A connector housing on the back of a robot arm has a slanted lid, and this piece seals it against coolant to IP65.

Take the lid's centre as datum, with "up" along the slope. The lid is a stainless sheet, 84 mm wide, 58 mm high and 1.5 mm thick, with 3 mm corners. The housing's opening is 68 mm wide and runs from 25.5 mm below the centre to 26.9 mm above it. Four round stand-offs on the housing, 5.6 mm in diameter and 1.4 mm high, carry the lid at ±37.5 mm across and ±23 mm along the slope. M3 screws go into them. Nothing may show beyond the lid's edge. Yearly need: 1,500.

The stand-offs fix the closed gap at 1.4 mm. Closed-cell foam 2 mm thick is then squeezed by 30%, however hard the screws are driven.

The outline is the lid's own, 84 × 58 mm with 3 mm corners. The window is 66 × 42 mm. That leaves 9 mm at the sides, so that foam surrounds the stand-offs: each 5.8 mm hole has 3.1 mm of it toward the window and 1.6 mm toward the outer edge. But the housing's opening begins 34 mm from the centre and the hole at 37.5 − 2.9 = 34.6 mm, so only 0.6 mm is squeezed between them. That is too little to stop coolant that creeps in under a screw's head: the four M3 screws need bonded seal washers. From the outer edge, coolant then has 1.6 + 0.6 = 2.2 mm of squeezed foam to pass. The holes are 0.2 mm larger than the stand-offs, which also place the gasket while the lid goes on.

The upper and lower bars are 8 mm wide, but the housing backs only 2.1 mm of the upper one and 3.5 mm of the lower. The upper edge and the four stand-offs are the places to watch in the spray test. The piece is die cut from sheet.

CAD program (build123d, mm):

```python
"""Lid gasket."""

import math
from build123d import *

GASKET_FREE = 2
STAND_OFF = {3: 5.6, 4: 7}


def polar(radius, angle, centre=(0, 0)):
    return centre[0] + radius * math.cos(math.radians(angle)), centre[1] + radius * math.sin(math.radians(angle))


def grid(us, vs):
    return [(u, v) for u in us for v in vs]


def oblong(u0, u1, v0, v1, r):
    """The corner circles of a rounded rectangle."""
    return [(u0 + r, v0 + r, r), (u1 - r, v0 + r, r), (u1 - r, v1 - r, r), (u0 + r, v1 - r, r)]


def outline(circles, grow=0.0):
    """The face that a taut band takes round circles (u, v, r), anticlockwise. A negative r is a hollow."""
    if len(circles) == 1:
        u, v, r = circles[0]
        return Face(Wire.make_circle(r + grow, Plane((u, v, 0))))
    rings = [(u, v, r + grow) for u, v, r in circles]
    normals = [math.degrees(math.atan2(b[1] - a[1], b[0] - a[0]) - math.acos((a[2] - b[2]) / math.dist(a[:2], b[:2])))
               for a, b in zip(rings, rings[1:] + rings[:1])]
    edges = []
    for k, (ring, then) in enumerate(zip(rings, rings[1:] + rings[:1])):
        turn = (normals[k] - normals[k - 1]) % 360 - (360 if ring[2] < 0 else 0)
        arc = [polar(ring[2], normals[k - 1] + turn * share, ring) for share in (0, 0.5, 1)]
        edges += [Edge.make_three_point_arc(*arc), Edge.make_line(arc[2], polar(then[2], normals[k], then))]
    return Face(Wire(edges))


SOCKET_WIDE = 84
LID, LID_SPOTS = oblong(-SOCKET_WIDE / 2, SOCKET_WIDE / 2, -29, 29, 3), grid((-37.5, 37.5), (-23, 23))
circles = LID
window = oblong(-33, 33, -21, 21, 3)
spots = LID_SPOTS
screw = 3

with BuildPart() as sheet:
    with BuildSketch():
        add(outline(circles))
        add(outline(window), mode=Mode.SUBTRACT)
        with Locations(spots):
            Circle(STAND_OFF[screw] / 2 + 0.1, mode=Mode.SUBTRACT)
    extrude(amount=GASKET_FREE)

result = sheet.part
```
